1,200,000 a year, four per tool. This screw closes a pivot of a folding pocket tool and sets how freely its blade turns.

Datum: the seat on the cover, where the head rests.

- The cover is 1 mm sheet with a Ø5.2 hole. Some seats are sunk 0.3 mm in a recess Ø8.8.
- Below lies a post tapped M3, its end 0.05 to 0.5 mm under the seat. Its first 0.8 mm is a plain mouth of Ø3.2; the thread ends 7 mm from the post's end.
- Turned with a T10 driver (ISO 10664), also by the owner.
- Three of the four must hold their setting without being tight, as the tools have to swing; the fourth seats on its post.
- The head rubs against hand and pocket.
- Sweat and rain.

The head has to bridge a 5.2 mm hole, so a standard M3 head would hardly bear on the sheet. At Ø7.8 it rests on a ring 1.3 mm wide and still drops into the 8.8 mm recess with 0.5 mm all round.

The head is 2 mm high and domed, with a 0.3 mm rim, so it does not catch on cloth. The T10 socket is 1.3 mm deep.

Under the head the screw is 6 mm long. After the gap and the plain mouth, at least 4.7 mm is in the thread, more than one and a half diameters. At the deepest it enters 5.95 mm, so it never reaches the end of the thread.

I use 304 stainless, cold headed with a rolled thread: quick at this number, and it needs no hardening. Since three of the four are set for play and not pulled tight, thread locker holds them in place.

The model, in CadQuery:

```python
"""Pivot screw."""

from math import cos, hypot, radians, sin
import cadquery as cq

HEAD_D, HEAD_H, HEAD_RIM, HEAD_FLAT, DOME_R = 7.8, 2, 0.3, 3.4, 5
LOBE, HOLLOW, SOCKET_DEPTH = (1.6, 0.22), (0.95, 0.5), 1.3  # corners and radii of the ISO 10664 T10 socket, 2.8 by 2.05
PLAY = 0.1
THREAD = 3
SCREW_L = 6


def socket():
    corners = [(r * cos(radians(30 * k)), r * sin(radians(30 * k))) for k, (r, _) in enumerate([LOBE, HOLLOW] * 6)]
    middle = (LOBE[0] + HOLLOW[0]) / 2
    return (
        cq.Workplane("XY", origin=(0, 0, HEAD_H))
        .polyline(corners).close()
        .extrude(-SOCKET_DEPTH)
        .edges("|Z").filter(lambda e: hypot(e.Center().x, e.Center().y) < middle)
        .fillet(HOLLOW[1])
        .edges("|Z").filter(lambda e: hypot(e.Center().x, e.Center().y) > middle)
        .fillet(LOBE[1])
    )


def button_section(shank, length, lead=PLAY):
    """Half of a domed head on its shank."""
    return (
        cq.Workplane("XZ")
        .moveTo(0, HEAD_H)
        .lineTo(HEAD_FLAT / 2, HEAD_H)
        .radiusArc((HEAD_D / 2, HEAD_RIM), DOME_R)
        .lineTo(HEAD_D / 2, 0)
        .lineTo(shank / 2, 0)
        .lineTo(shank / 2, lead - length)
        .lineTo(shank / 2 - lead, -length)
        .lineTo(0, -length)
        .close()
    )


shank = THREAD
length = SCREW_L
lead = PLAY

result = (
    button_section(shank, length, lead)
    .revolve(360, (0, 0, 0), (0, 1, 0))
    .cut(socket())
)
```
